The forearm of a palletizing robot: it pivots at the elbow, carries the wrist in front, and is moved by a push rod behind. Positions are from the elbow axis and the arm's middle plane.

- Wrist axis: 1,400 mm forward, 7.5° below level. Rod pin: 500 mm back, 14° above level.
- Elbow and wrist each turn in a fork 230 mm wide inside, on two taper-roller bearings: 65 × 100 × 23 and 50 × 80 × 24. A spacer parts their inner rings, 76 mm across at the elbow and 59 at the wrist. Outside each bearing a seal shares its bore, 10 mm wide at the elbow and 8 at the wrist.
- The push rod's near face runs 123 mm to one side, its centre at 163. Its pin needs a 58 mm seat, 54 long, and six M8 threads on a 99 mm circle for its head, on the side away from the rod.
- Wrist and payload weigh 225 kg. The drive can bring 7.8 kN m; with the rod only 22° from the tail, that is 42 kN.
- Three cables and an air hose pass along inside, and must be reachable.
- Every kilogram loads the shoulder drives.
- 60 a year.

Weight counts most here, so I cast it in A356 aluminium, heat-treated to T6, in sand round one core. It is a closed box with 12 mm walls, stiff against bending and twist, and the cables run through it. Near the elbow it is about 184 wide and 218 high, tapering to 112 by 124 at the wrist.

Near the elbow its section modulus is roughly 500,000 mm³, so 7.8 kN m gives 16 MPa. Stiffness, not strength, sets the wall.

The tail is another matter. The rod pulls 163 mm off the middle and twists it against the elbow. So the floor swells to 30 mm behind the elbow, with a larger radius in the far corner, and a 16 mm fillet runs round the hub's neck.

Hubs are 220 mm wide, 5 mm clear of the forks. Their bearing seats are trued in one holding. Two windows underneath and two cable ports on the rod's side give access.

The part in CadQuery (millimetres):

```python
"""Forearm."""

import math
import cadquery as cq


def polar(length, angle, start=(0, 0)):
    """A point (x, z) in the plane of the arms; the angle rises from +x, the robot's rear."""
    return start[0] + length * math.cos(math.radians(angle)), start[1] + length * math.sin(math.radians(angle))


FOREARM = 1400
FOREARM_DIP = 7.5
CRANK, CRANK_ANGLE = 500, 14
TAIL = polar(CRANK, CRANK_ANGLE)  # the rod pin's axis, from the elbow
REACH = polar(FOREARM, 180 + FOREARM_DIP)
DRAFT, STOCK, LEAD_IN, EDGE_BREAK = 1.5, 3, 1, 0.4
TIGHT = 0.04
TOOLING_HOLE = 6.6  # the large castings are screwed down through these for machining
PITCH = {5: 0.8, 8: 1.25}
TAPER_50 = (80, 24, 72)  # outer, width, big
TAPER_65 = (100, 23, 91)
ROD_COLLAR, ROD_EYE_D, ROD_PARENT = 58, 126, 54
ROD_CIRCLE, ROD_SCREW, ROD_SCREWS = 99, 8, 6
PIVOT_GAP = 5
ROD_Y = 123
HUB_HALF = 110
COVER_R, COVER_RIM, COVER_SCREW = 14, 18, 5
FOREARM_COVER = (200, 76)
INLET_COVER = (100, 100)  # carries a gland, wherever the loom enters or leaves an arm
HUB_SEAT = 13
NEAR = (0, -1, 0)
FAR = (0, 1, 0)


def spot(point, out):
    return cq.Location(cq.Plane(point, (0, 1, 0) if abs(out[0]) > 0.5 else (1, 0, 0), out))


def side(at, y, out):
    return spot((at[0], y, at[1]), out)


def lifted(at, height):
    return at * cq.Location((0, 0, height))


def flipped(at):
    return at * cq.Location((0, 0, 0), (1, 0, 0), 180)


def circle_of(at, d, count, start=0):
    return [at * cq.Location((*polar(d / 2, start + 360 * k / count), 0)) for k in range(count)]


def rounded(corners):
    """A wire through corners (u, v, radius), counterclockwise."""
    points, edges, arcs = [cq.Vector(u, v, 0) for u, v, _ in corners], [], []
    for k, (_, _, r) in enumerate(corners):
        here = points[k]
        back, on = (points[k - 1] - here).normalized(), (points[(k + 1) % len(points)] - here).normalized()
        half = back.getAngle(on) / 2
        arcs.append((here + back * (r / math.tan(half)), here + (back + on).normalized() * (r / math.sin(half) - r), here + on * (r / math.tan(half))))
    for k, arc in enumerate(arcs):
        edges.append(cq.Edge.makeLine(arcs[k - 1][2], arc[0]))
        if corners[k][2]:
            edges.append(cq.Edge.makeThreePointArc(*arc))
    return cq.Wire.assembleEdges(edges)


def oblong(w, h, r):
    return rounded([(u * w / 2, v * h / 2, r) for u, v in ((-1, -1), (1, -1), (1, 1), (-1, 1))])


def disc(at, d):
    return cq.Wire.makeCircle(d / 2, cq.Vector(at[0], at[1], 0), cq.Vector(0, 0, 1))


def tapered(wire, at, height, edge=0, draft=DRAFT):
    """A profile that stands on a spot and rises with draft; its top edge is rounded."""
    body = cq.Workplane("XY").add(wire).toPending().extrude(height, taper=draft)
    if edge:
        body = body.faces(">Z").edges().fillet(edge)
    return body.val().moved(at)


def slab(wire, parting, y0, y1, edge=0):
    """A profile in the plane of the arms, drawn from the parting to both ends in y."""
    near = tapered(wire, side((0, 0), parting, NEAR), parting - y0, edge)
    far = tapered(wire, side((0, 0), parting, NEAR), y1 - parting, edge).mirror("XZ", (0, parting, 0))
    return near.fuse(far).clean()


def turned(points, at=cq.Location()):
    """A half section (r, z) revolved about z."""
    return cq.Workplane("XZ").polyline(points).close().revolve(360, (0, 0), (0, 1)).val().moved(at)


def cylinder(d, z0, z1, at=cq.Location()):
    return turned([(0, z0), (d / 2, z0), (d / 2, z1), (0, z1)], at)


def cast_hole(at, d, parting, y0, y1):
    """A hole that both halves of the mould form; it is narrowest at the parting."""
    slope = math.tan(math.radians(DRAFT + 0.5))
    near, far = parting - y0 + 1, y1 - parting + 1
    return turned([(0, -near), (d / 2 + near * slope, -near), (d / 2, 0), (d / 2 + far * slope, far), (0, far)], side(at, parting, FAR))


def placed(tool, spots):
    return [tool.moved(at) for at in spots]


def faced(spots, d, depth):
    """A flat of diameter d; depth is the height that is cleared above it."""
    return placed(cylinder(d, 0, depth), spots)


def bored(spots, d, depth):
    """A seat with a lead-in."""
    r = d / 2
    return placed(turned([(0, 0), (r + LEAD_IN, 0), (r, -LEAD_IN), (r, -depth), (0, -depth)]), spots)


def drilled(spots, d, depth):
    return placed(cylinder(d, -depth, 0), spots)


def tapped(spots, d, depth):
    r = d / 2
    core, bottom = pilot_hole(d, depth)
    return placed(turned([(0, 0), (r, 0), (r, -depth), (core / 2, -depth), (core / 2, -bottom), (0, -bottom - point_of(core))]), spots)


def pilot_hole(d, depth):
    """Drill and full-diameter depth under a thread."""
    return round(d - PITCH[d] + 0.01, 1), depth + 3 * PITCH[d]


def point_of(drill):
    return drill / 2 / math.tan(math.radians(59))


def boss_rim(at, d, parting):
    """The edge break on the rim of a faced boss that is d across at the parting."""
    y = at.toTuple()[0][1]
    r = d / 2 - abs(y - parting) * math.tan(math.radians(DRAFT))
    return turned([(r - 2 * EDGE_BREAK, EDGE_BREAK), (r + EDGE_BREAK, -2 * EDGE_BREAK), (r + EDGE_BREAK, EDGE_BREAK)], at)


def parent_cuts(at, seat_d, over):
    """The seat of a pivot's pin in the piece that carries it."""
    seat = flipped(lifted(at, -PIVOT_GAP - ROD_PARENT))
    screws = circle_of(seat, ROD_CIRCLE, ROD_SCREWS, 180 / ROD_SCREWS)
    return [*faced([seat], seat_d, over), *bored([seat], ROD_COLLAR, ROD_PARENT + 0.5), *tapped(screws, ROD_SCREW, 2 * ROD_SCREW + 2)]


def cover_screws(c, at):
    w, h = c[0] - COVER_RIM, c[1] - COVER_RIM
    pull = 0.3 * max(COVER_R - COVER_RIM / 2, 0)
    return [at * cq.Location((u * (w / 2 - pull), v * (h / 2 - pull), 0)) for u in (-1, 1) for v in (-1, 1)]


def cover_window(c):
    return oblong(c[0] - 2 * COVER_RIM, c[1] - 2 * COVER_RIM, max(COVER_R - COVER_RIM / 2, 8))


def cover_pad(c, at, depth):
    """The pad under a cover, which widens towards its root."""
    spread = 4 + 2 * depth * math.tan(math.radians(3))
    return tapered(oblong(c[0] + spread, c[1] + spread, COVER_R + 5), lifted(at, -depth), depth, draft=3)


def cover_opening(c, at, depth):
    return tapered(cover_window(c), lifted(at, -depth), depth + 20, draft=1)


def cover_cuts(c, at):
    return tapped(cover_screws(c, at), COVER_SCREW, 2 * COVER_SCREW)


CABLE_PORT = 66
FOREARM_WALL = 12
FOREARM_ROWS = [(-1400, -56, 56, -246, -122, 22, 0), (-1300, -57, 57, -222, -91, 23, 0), (-1150, -60, 60, -180, -47, 24, 0), (-850, -66, 66, -98, 64, 26, 0), (-550, -74, 74, -14, 168, 28, 0),
                (-300, -84, 84, 46, 240, 32, 0), (-100, -92, 92, 62, 280, 38, 0), (40, -88, 96, 68, 294, 40, 0), (170, -48, 106, 96, 282, 36, 24), (300, 14, 114, 92, 250, 27, 62),
                (410, 56, 116, 80, 210, 18, 86), (490, 66, 116, 76, 176, 15, 91)]
ELBOW_HUB, WRIST_HUB = [(-112, 110, 8), (-76, -82, 72), (76, -82, 72), (100, 110, 8)], 152
FOREARM_HAUNCH = [(-FOREARM, 0, 0), (-150, 0, 0), (100, 18, 45), (330, 0, 0), (CRANK, 0, 0)]
NECK_FILLET, NECK_ROOM_Y = 16, (-62, 40)  # the neck's far wall, on the push rod's side, is the thicker one
HUB_CORED = 7  # a hub is cored so much under its cups' shoulders, and stays clear of the spacer as cast
TAIL_PIVOT = side(TAIL, ROD_Y, FAR)
FOREARM_PORTS = [side(at, y, FAR) * cq.Location((0, 0, 0), (0, 0, 1), -slope) for at, y, slope in (((-330, 135), 88, 12), ((-1090, -95), 66, 17))]


def between(rows, x):
    """The row at x, on a smooth curve through the given ones."""
    k = min(max(sum(r[0] <= x for r in rows) - 1, 0), len(rows) - 2)

    def rate(i, j):
        return (rows[i + 1][j] - rows[i][j]) / (rows[i + 1][0] - rows[i][0])

    def slope(i, j):
        a, b = rate(max(i - 1, 0), j), rate(min(i, len(rows) - 2), j)
        return 2 * a * b / (a + b) if a * b > 0 else 0

    h = rows[k + 1][0] - rows[k][0]
    t = (x - rows[k][0]) / h
    return [x, *[(1 + 2 * t) * (1 - t) ** 2 * rows[k][j] + t * (1 - t) ** 2 * h * slope(k, j) + t * t * (3 - 2 * t) * rows[k + 1][j] + t * t * (t - 1) * h * slope(k + 1, j) for j in range(1, len(rows[k]))]]


def forearm_loft(x0, x1, wall=0):
    sections, lean = [], math.tan(math.radians(DRAFT))
    for k in range(35):
        x, y0, y1, z0, z1, r, mid = between(FOREARM_ROWS, x0 + (x1 - x0) * k / 34)
        floor, haunch = between(FOREARM_HAUNCH, x)[1:] if wall else (0, 0)
        y0, y1, z0, z1, r = y0 + wall, y1 - wall, z0 + 1.05 * wall + floor, z1 - 1.05 * wall, r - wall
        near, far = (mid - y0) * lean, (y1 - mid) * lean
        section = rounded([(mid, z0, 0), (y1, z0 + far, r + haunch), (y1, z1 - far, r), (mid, z1, 0), (y0, z1 - near, r), (y0, z0 + near, r)])
        sections.append(section.moved(spot((x, 0, 0), (1, 0, 0))))
    return cq.Solid.makeLoft(sections)


def underside(x):
    """A spot on a pad under the forearm."""
    a, b = (between(FOREARM_ROWS, x + way * FOREARM_COVER[0] / 2) for way in (-1, 1))
    return lifted(spot((x, 0, (a[3] + b[3]) / 2), cq.Vector(b[3] - a[3], 0, a[0] - b[0]).normalized().toTuple()), 5)


FOREARM_COVER_SEATS = [underside(-1235), underside(-750)]


def forearm_room():
    """The forearm's inside."""
    neck = slab(rounded([(-92, 130, 10), (-78, 22, 10), (72, 22, 10), (84, 130, 10)]), 0, *NECK_ROOM_Y, edge=6)
    return (
        cq.Workplane(obj=forearm_loft(-1335, 414, FOREARM_WALL))
        .union(neck)
        .cut(cylinder(134, -120, 120, side((0, 0), 0, FAR)))
        .cut(cylinder(116, -120, 120, side(REACH, 0, FAR)))
    )


def forearm_body():
    tail_y = ROD_Y - PIVOT_GAP
    tail_parting = tail_y - ROD_PARENT / 2
    tail_ends = tail_y - ROD_PARENT - STOCK, tail_y + STOCK
    hub_ends = -HUB_HALF - STOCK, HUB_HALF + STOCK

    # the fillet runs where the elbow's hub meets the arm, and on no edge that either had before
    arm = forearm_loft(FOREARM_ROWS[0][0], FOREARM_ROWS[-1][0])
    hub = slab(rounded(ELBOW_HUB), 0, -84, 84, edge=6)
    own_edges = cq.Compound.makeCompound(arm.Edges() + hub.Edges())
    body = (
        cq.Workplane(obj=arm)
        .union(hub)
        .edges(cq.selectors.BoxSelector((-160, -160, 0), (160, 160, 200), boundingbox=True))
        .filter(lambda e: cq.Vertex.makeVertex(*e.positionAt(0.5).toTuple()).distance(own_edges) > 1e-3)
        .fillet(NECK_FILLET)
    )

    for at, d in (((0, 0), 156), (REACH, WRIST_HUB)):
        body = body.union(slab(disc(at, d), 0, *hub_ends, edge=2))
    body = body.union(slab(disc(TAIL, ROD_EYE_D + 4), tail_parting, *tail_ends))
    for seat in FOREARM_COVER_SEATS:
        body = body.union(cover_pad(FOREARM_COVER, seat, 16))
    for at in FOREARM_PORTS:
        body = body.union(cover_pad(INLET_COVER, at, 12))
    for at, (_, _, big) in (((0, 0), TAPER_65), (REACH, TAPER_50)):
        body = body.cut(cast_hole(at, big - HUB_CORED, 0, *hub_ends))
    return body.cut(cast_hole(TAIL, ROD_COLLAR - 10, tail_parting, *tail_ends))


def forearm_core():
    core = forearm_room()
    for seat in FOREARM_COVER_SEATS:
        core = core.union(cover_opening(FOREARM_COVER, seat, 26))
    return core


def forearm_casting():
    return forearm_body().cut(forearm_core())


def hub_cuts(at, bearing, d):
    outer, width, big = bearing
    seats = [side(at, way[1] * HUB_HALF, way) for way in (NEAR, FAR)]
    return [
        *faced(seats, d + 4, STOCK + 1),
        *bored(seats, outer - TIGHT, HUB_SEAT + width),
        *drilled([lifted(seat, -HUB_SEAT - width) for seat in seats], big + 1, 4),  # a further bore under a seat
        *[boss_rim(seat, d, 0) for seat in seats],
    ]


FOREARM_TOOLING = [side((x, z), between(FOREARM_ROWS, x)[k] + way[1], way) for k, way in enumerate((NEAR, FAR), 1) for x, z in ((-170, 205), (-1000, -45))]
FOREARM_CUTS = [
    *drilled(FOREARM_TOOLING, TOOLING_HOLE, FOREARM_WALL + 3),
    *hub_cuts((0, 0), TAPER_65, 156),
    *hub_cuts(REACH, TAPER_50, WRIST_HUB),
    *faced([lifted(TAIL_PIVOT, -PIVOT_GAP)], ROD_EYE_D + 8, STOCK + 1),
    *parent_cuts(TAIL_PIVOT, ROD_EYE_D + 8, 12),
    *bored(FOREARM_PORTS, CABLE_PORT, 22),
    boss_rim(lifted(TAIL_PIVOT, -PIVOT_GAP), ROD_EYE_D + 4, ROD_Y - PIVOT_GAP - ROD_PARENT / 2),
]
for seat in FOREARM_COVER_SEATS:
    FOREARM_CUTS += cover_cuts(FOREARM_COVER, seat)
for seat in FOREARM_PORTS:
    FOREARM_CUTS += cover_cuts(INLET_COVER, seat)

result = cq.Workplane(obj=forearm_casting().val().cut(*FOREARM_CUTS).clean())
```
